We need 80,000 legs a year for a folding bed table, four per table, preferably all interchangeable. They should look plant-based and stand damp floors.

Measure from the pivot axis. A nylon bush, 9 mm outside and 12 mm long overall, sits in the leg and turns on a 7 mm pin. Its 15 mm flange, 1 mm thick, lies between leg and table rail. A washer bears on the leg's other face, 13 mm from the rail. A stretcher, 25 mm along the leg by 10 mm across it, with 4 mm rounded edges, joins two legs. Its centre is 208 mm from the pivot and its end passes 8 mm beyond the leg's inner face.

Open, the leg leans 23.5 degrees from vertical with the pivot 256 mm above the floor. Its outer edge rests on a stop centred 28 mm down the leg. The tabletop is 24 mm above the pivot throughout the swing. Folded, the leg may reach 292 mm from the pivot.

Worst load: 75 N at the foot, square to the leg, against the stop.

Bending is worst at the stop: 75 N x (262 - 28) mm = 17.5 N m. A laminated bamboo bar, 32 x 12 mm with its grain lengthwise, sees about 9 MPa there, against 85 MPa or more.

Both ends are rounded to 16 mm. The head therefore clears the tabletop by 8 mm at every angle, and the foot meets the floor alike if the lean varies. With 262 mm between the two centres the pivot stands at the required height, and the folded leg reaches 278 mm.

The bush hole is 8.9 mm for a press fit. The mortise is 25.2 x 10.2 mm, with 0.2 mm of play for glue, and 8 mm deep, so 4 mm of wood hides it from outside. Its rounded corners suit a router cutter. It lies on the leg's centreline, so one shape fits all four places.

Hole, mortise and outline are routed in one set-up, then the leg is turned for the other edge. Edges are rounded to 3 mm. Lacquer seals the foot's end grain.

The part in CadQuery (millimetres):

```python
"""Leg. Pivot at the origin, foot toward +x, outer face on z = 0."""

import cadquery as cq

BUSH_HOLE_D = 8.9  # in the leg, tight on the bush
LEG_SPAN = 262  # pivot to the centre of the foot
LEG_W = 32
LEG_T = 12
LEG_EDGE_R = 3
STRETCHER_AT = 208  # from the pivot
STRETCHER_W = 25
STRETCHER_T = 10
STRETCHER_EDGE_R = 4
MORTISE_DEPTH = 8  # takes the stretcher's whole section, and its floor sets the frame's width
GLUE_GAP = 0.2

mortise = (
    cq.Sketch()
    .rect(STRETCHER_W + GLUE_GAP, STRETCHER_T + GLUE_GAP)
    .vertices()
    .fillet(STRETCHER_EDGE_R + GLUE_GAP / 2)
)

leg = (
    cq.Workplane("XY")
    .center(LEG_SPAN / 2, 0)  # the head is round about the pivot
    .slot2D(LEG_SPAN + LEG_W, LEG_W)
    .extrude(LEG_T)
    .faces("|Z")
    .edges()
    .fillet(LEG_EDGE_R)
    .faces(">Z")
    .workplane(origin=(0, 0, LEG_T))
    .hole(BUSH_HOLE_D)
    .faces(">Z")
    .workplane(origin=(STRETCHER_AT, 0, LEG_T))  # blind mortise
    .placeSketch(mortise)
    .cutBlind(-MORTISE_DEPTH)
)

result = leg
```
